Three optics in a spectrograph, two mirrors and a grating, each need an adjustable holder; one design should serve all three, so 3,000 a year.

The optics are 4 mm thick and 12.7 mm high, two of them 12.7 mm wide and one 30 mm. They are bonded on, with the lower edge 4.65 mm above the housing's floor. Light falls on the whole front face. An M3 thread in the floor lies 9 mm behind the optic's back.

The fitter has to tip and roll the optic by 3°, turn it, and move it 1 mm forwards or back, then lock it so that it stays put for years. She works from above with the housing open. The room ends 20 mm behind the optic's back, is 16 mm wide at the tightest of the three places, and has its ceiling 21 mm above the floor.

The mount is an L milled from 6061 and anodised black, 14 mm wide. The upright, 3 mm thick, backs the optic. A ledge carries its lower edge but reaches only 2.5 mm under its 4 mm, so nothing stands in front of the face.

The foot is 4 mm thick and rides 0.65 mm above the floor on three M2 jack screws. The rear one is 10 mm behind the front pair, so 0.5 mm of screw tips the optic by 3°; the front pair, 9 mm apart, rolls it.

The M3 lock screw passes a slot of 3.4 × 5.4 mm, which lets the mount turn and slide 1 mm each way. The slot lies almost at the centre of the jack triangle, so with the foot level, locking loads all three jacks about equally and hardly disturbs the setting. On a foot tipped by 3° the screw's flat head alone, 5.6 mm across, would bear on one edge, 2.8 mm off its axis. With the mount slid 1 mm as well, that could fall 0.3 mm outside the triangle, and locking would then lift a jack off the floor. So the screw has a pair of spherical washers under its head, and is longer by their height. They follow the foot and keep the pull close to the screw's axis, which stays at least 2 mm inside the triangle. The washers are at most 7 mm across, so the jacks stay clear of them, for a key from above.

The part in CadQuery (millimetres):

```python
"""Optic mount. The optic sits on the ledge. Three jack screws set tilt and roll by 3 degrees, the slot turn and focus; the screw in it, on spherical washers, locks all.
Origin: middle of the optic's back, level with the foot's underside, 0.65 mm above the housing's floor; the optic faces -y"""

import cadquery as cq

MOUNT_W, MOUNT_FOOT, MOUNT_H, MOUNT_T, MOUNT_BACK, MOUNT_LEDGE = 14, 18, 16, 4, 3, 2.5
MOUNT_HOLE, MOUNT_SLOT, JACKS = 9, (5.4, 3.4), [(-4.5, 5.5), (4.5, 5.5), (0, 15.5)]

foot = cq.Workplane("XY", origin=(0, -MOUNT_LEDGE, 0)).box(
    MOUNT_W, MOUNT_LEDGE + MOUNT_FOOT, MOUNT_T, centered=(True, False, False)
)

mount = (
    cq.Workplane("XY")
    .box(MOUNT_W, MOUNT_BACK, MOUNT_H, centered=(True, False, False))
    .union(foot)
    .pushPoints([(0, MOUNT_HOLE)])
    .slot2D(*MOUNT_SLOT, angle=90)
    .cutBlind(MOUNT_T)
    .pushPoints(JACKS)
    .circle(1)
    .cutBlind(MOUNT_T)
)

result = mount
```
